- Carries the light of a board LED over a metal module cage to the front panel.
- Origin: board face, on the centreline, below the outer face of the cage's rear wall. x runs rearward, z up, in mm.
- LED: x 5.3, 1.5 tall.
- Panel: 2.1 hole at z 12.8, from x -54.7 to -53.2.
- Rear wall: 0.25 thick, two 2.1 holes at y ±5.95, z 7.65.
- Cage roof: top at z 9.7. A fork of 0.25 sheet stands on it at x -51.0, with a 1.95 round seat at z 12.8 and a 1.85 throat open upward.
- Room: up to z 16 and back to x 9.
- Fitted once by hand, without tools, after the cage is on its board. Fingers may push on the panel end.
- -55 to +105 °C, UL 94 V-0.
- 500,000 a year.

Acrylic softens at about 100 °C, so this is clear V-0 polycarbonate, moulded in a two-plate tool with 0.5° of draft on the tall faces.

The foot, about 3.5 x 2.5 mm, stands 2.1 mm above the board and so clears the LED. An elbow of 5.8 mm outer radius leads into a bar 2.5 x 2.1 mm. The nose tapers from 2.2 to 1.7 mm and is chamfered to 1.2, so it finds the panel hole from 0.45 mm off centre.

A U-shaped bracket carries two 1.7 mm posts. Their barbs catch 0.38 mm behind the inner edges of the holes, so the arms must spread that far. With rigid arms the crossbar would strain about 2%, acceptable once.

At the front, a 1.9 mm neck clicks through the fork's throat. A push on the nose meets the barbs after 0.1 mm; the 2.8 mm collar backs them up at the fork.

CAD program (CadQuery, mm):

```python
"""Light pipe. Origin: on the outer face of the cage's rear wall, midway between its two holes, 7.65 above the board."""

import math

import cadquery as cq

T = 0.25
HEIGHT = 9.7
DATUM = 47.6  # QSFP datum: the module's stop, in line with the connector's posts
SIDES = -1, 1
REAR_X = DATUM + 10.6
LENGTH = REAR_X + T / 2
FORK_X = 7.35
PIPE_Z = HEIGHT + 3.1
POST_Y, POST_Z, POST_HOLE = 5.95, 7.65, 2.1
BAR_W, BAR_H, BAR_R = 2.6, 2.1, 0.4
DRAFT, PARTING_STEP = 0.5, 0.02
LED_X, LEG_L, FOOT_Z = DATUM + 16, 3.6, 2.1
ELBOW_IN, ELBOW_OUT = 2.6, 5.8
NOSE_L, NOSE_D, NOSE_TIP_D, NOSE_CHAMFER = 2.5, 2.2, 1.7, 0.25  # tapers into a bezel hole of 2.1
COLLAR_L, COLLAR_D, NECK_L, NECK_D = 1.0, 2.8, 1.1, 1.9
ARM_W, ARM_H, ARM_R, CROSSBAR_L = 2.5, 2.8, 1.0, 1.9
POST_D, POST_L, POST_PRELOAD = 1.7, T + 0.1, 0.03
BARB, BARB_L, BARB_LEAD, BARB_TIP_D = 0.35, 0.15, 1.1, 0.3  # the arms spread, and the barbs catch inside the rear wall
AXIS_Z, LEG_X, BAR_X = PIPE_Z - POST_Z, LED_X - LEG_L / 2 - LENGTH, FORK_X + NECK_L / 2 - LENGTH
FROM_LEFT = (False, True, True)

top, under, rear = AXIS_Z + BAR_H / 2, AXIS_Z - BAR_H / 2, LEG_X + LEG_L
collar = BAR_X - NECK_L - COLLAR_L
tip = collar - NOSE_L

# down to the board's LED
leg = (
    cq.Workplane("XY", origin=(LEG_X, 0, 0))
    .rect(LEG_L - PARTING_STEP, BAR_W - 2 * PARTING_STEP, centered=(False, True))
    .extrude(FOOT_Z - POST_Z, taper=DRAFT)
    .faces(">X")
    .edges("not |Y")
    .fillet(BAR_R)
)

# Bar and elbow, drafted upward from the parting
top_y = BAR_W / 2 - top * math.tan(math.radians(DRAFT))
elbow = (
    cq.Workplane("XZ")
    .moveTo(BAR_X, under)
    .lineTo(LEG_X - ELBOW_IN, under)
    .tangentArcPoint((LEG_X, under - ELBOW_IN), relative=False)
    .lineTo(LEG_X, 0)
    .lineTo(rear, 0)
    .lineTo(rear, top - ELBOW_OUT)
    .tangentArcPoint((rear - ELBOW_OUT, top), relative=False)
    .lineTo(BAR_X, top)
    .close()
    .extrude(BAR_W, both=True)
)
pipe = (
    cq.Workplane("YZ", origin=(BAR_X, 0, 0))
    .polyline([(-BAR_W / 2, 0), (BAR_W / 2, 0), (top_y, top), (-top_y, top)])
    .close()
    .extrude(rear - BAR_X)
    .intersect(elbow)
    .faces(">Z")
    .edges("|X")
    .fillet(BAR_R)
    .union(leg)
)

# Neck, collar and nose
flare = (NOSE_D - NOSE_TIP_D) / 2
chamfer = NOSE_CHAMFER / math.hypot(NOSE_L, flare)
nose = (
    cq.Workplane("XY", origin=(0, 0, AXIS_Z))
    .polyline(
        [
            (tip, 0),
            (tip, NOSE_TIP_D / 2 - NOSE_CHAMFER),
            (tip + chamfer * NOSE_L, NOSE_TIP_D / 2 + chamfer * flare),
            (collar, NOSE_D / 2),
            (collar, COLLAR_D / 2),
            (collar + COLLAR_L, COLLAR_D / 2),
            (collar + COLLAR_L, NECK_D / 2),
            (BAR_X, NECK_D / 2),
            (BAR_X, 0),
        ]
    )
    .close()
    .revolve(360, (0, 0, 0), (1, 0, 0))
)
pipe = pipe.union(nose)

# Bracket and posts
bracket = (
    cq.Workplane("XY")
    .box(LEG_X + CROSSBAR_L, 2 * POST_Y + ARM_W, ARM_H, centered=FROM_LEFT)
    .edges("|Z and >X")
    .fillet(ARM_R)
    .cut(cq.Workplane("XY").box(LEG_X, 2 * POST_Y - ARM_W, ARM_H, centered=FROM_LEFT))
)
pipe = pipe.union(bracket)
for side in SIDES:  # each post presses on the inner edge of its hole
    y = POST_Y - (POST_HOLE - POST_D) / 2 - POST_PRELOAD
    post = cq.Workplane("YZ").center(side * y, 0).circle(POST_D / 2).extrude(-POST_L)
    barb = (
        cq.Workplane("XY", origin=(-POST_L, side * (y - BARB), 0))
        .polyline(
            [
                (0, 0),
                (0, POST_D / 2),
                (-BARB_L, POST_D / 2),
                (-BARB_L - BARB_LEAD, BARB_TIP_D / 2),
                (-BARB_L - BARB_LEAD, 0),
            ]
        )
        .close()
        .revolve(360, (0, 0, 0), (1, 0, 0))
    )
    pipe = pipe.union(post).union(barb)

result = pipe
```
